This slide carries the thumb's push to a pawl that drives a rack. It moves 10 mm down and springs back. Heights are from the handle's foot, at rest; depths are in front of the tip's axis.

- Handle face: depth 16.5, with two slots at x ±6.6, 2.7 wide, from height 116.5 to 134.1. Their ends stop the stroke.
- Guides: ribs at x 8.3 to 9.5, with faces at depths 5.15 and 1.15.
- Pawl: 10.3 wide, on a 2 × 16 mm pin at depth 7.5, height 126.9. Its 3 mm spring pushes forward at height 121.4 from a seat at depth 2.8.
- Rack: 7 wide, depth 11.4 to 14.35, passing through.
- Return spring: 4 mm inside, 1.5 behind the axis, between a shelf at 106.5 and the slide at 129.
- Thumb knob: 20 N at depth 29, to be fitted from the front.

Quantity: 20,000 a year.

The thumb pushes 17 mm in front of the rack's resistance, so tilting governs the shape. Runners 37 mm long cut the couple's forces to 20 × 17.3/37 = 9.4 N, with 0.15 mm of play at each face.

I choose PBT with 30% glass for stiffness, injection moulded. Two cheeks, 2.5 mm thick, straddle rack and pawl, joined by a 1.5 mm web. The pin's seat is reamed to 1.98 mm for a press fit.

From the cheeks two legs pass through the slots. Each is 7.6 mm high in its slot, which leaves exactly 10 mm of travel. In front they are 6.1 mm high and about 2.3 mm thick. The bending stress is 20 × 13.2/29 = 9 MPa, well within the material. Shallow grooves on their outer faces let the knob snap on.

A tapered mandrel guides the return spring and stops 1.5 mm short of the shelf at full travel. A small boss holds the pawl's spring.

The part in CadQuery (millimetres):

```python
"""Dosing slide. Two cheeks carry the pawl; the long runners take the moment of the thumb."""

from math import radians, tan
import cadquery as cq

DRAFT = 0.6
PIN_PRESS = 0.02
TWIN_X = 6.6
TWIN_SLOT = (116.5, 134.1)
BEAD = 0.25
BEAD_L = 3
BEAD_Y = -22.5
STEP_END = 107
DOSE_TRAVEL, SHELF, WEB_FRONT, WEB_BACK, SLIDE_TOP, LEG_T, LEG_LOW, LEG_END = 10, (105, 106.5), -2.8, -1.3, 132.3, 2.2, 128, -25.5
RUNNER_X = (7.3, 9.8)
RUNNER_Z = (103, 140)
RUNNER_FRONT = -5
PAWL_Y = -7.5
PAWL_ARM = 9.9
PAWL_SEAT = -5.5
PIN_D = 2
RETURN_Y = 1.5
RETURN_TOP = 129
SLOPE = tan(radians(DRAFT))
SLIDE_LOW = SHELF[1] + DOSE_TRAVEL + 0.6
PAWL_Z = STEP_END + DOSE_TRAVEL + PAWL_ARM


def rib(x0, x1, z0, z1, top, root):
    """A drafted bar along y, of that size at y = top."""
    spread = 2 * abs(root - top) * SLOPE
    return (
        cq.Workplane("XZ", origin=((x0 + x1) / 2, top, (z0 + z1) / 2))
        .rect(x1 - x0, z1 - z0)
        .workplane(offset=top - root)
        .rect(x1 - x0 + spread, z1 - z0 + spread)
        .loft(ruled=True)
    )


def post(x, z, d, top, root):
    """The same, but round."""
    height = abs(root - top)
    cone = cq.Solid.makeCone(d / 2, d / 2 + height * SLOPE, height, cq.Vector(x, top, z), cq.Vector(0, root - top, 0))
    return cq.Workplane(obj=cone)


def bead_groove(x, z):
    """The groove, in a face at x, that a knob's bead snaps into."""
    section = [(-BEAD, -0.2), (-BEAD, 0.2), (BEAD, 1.2), (BEAD, -0.7)]
    return cq.Workplane("XY", origin=(x, BEAD_Y, z - BEAD_L / 2)).polyline(section).close().extrude(BEAD_L)


def dosing_leg():
    """It passes through one of the twin slots, whose ends stop the stroke both ways, and carries the knob."""
    low, top, foot, half = LEG_LOW, TWIN_SLOT[1], TWIN_SLOT[0] + DOSE_TRAVEL, LEG_T / 2
    side = [(-13, foot - 0.01), (-15.8, foot + 0.02), (-15.8, low), (-18, low + 0.03), (LEG_END, low + 0.9), (LEG_END, top - 1.7), (-18, top - 0.06), (-13, top)]
    return (
        cq.Workplane("YZ")
        .polyline(side)
        .close()
        .extrude(15, both=True)
        .intersect(rib(TWIN_X - half, TWIN_X + half, 120, 140, LEG_END, -13))
        .cut(bead_groove(TWIN_X + half + 0.03, (low + top) / 2))
    )


reamed = True

slide = (
    rib(TWIN_X - 1.25, TWIN_X + 1.25, SLIDE_LOW, TWIN_SLOT[1] + 0.5, -13.7, WEB_BACK)
    .union(rib(*RUNNER_X, *RUNNER_Z, RUNNER_FRONT, WEB_BACK))
    .union(dosing_leg())
    .mirror("YZ", union=True)
    .union(rib(-TWIN_X, TWIN_X, SLIDE_LOW + 0.2, SLIDE_TOP, WEB_FRONT, WEB_BACK))
    .union(post(0, PAWL_Z + PAWL_SEAT, 2, WEB_FRONT - 1.2, WEB_FRONT))
    .union(rib(-2.4, 2.4, RETURN_TOP + 0.03, RETURN_TOP + 1.8, RETURN_Y + 2.3, WEB_BACK))
)

# mandrel of the return spring
mandrel = cq.Solid.makeCone(1.8, 1.5, 11.5, cq.Vector(0, RETURN_Y, RETURN_TOP + 0.5), cq.Vector(0, 0, -1))
slide = slide.union(cq.Workplane(obj=mandrel))

if reamed:
    slide = slide.cut(cq.Workplane("YZ").moveTo(PAWL_Y, PAWL_Z).circle((PIN_D - PIN_PRESS) / 2).extrude(20, both=True))

result = slide
```
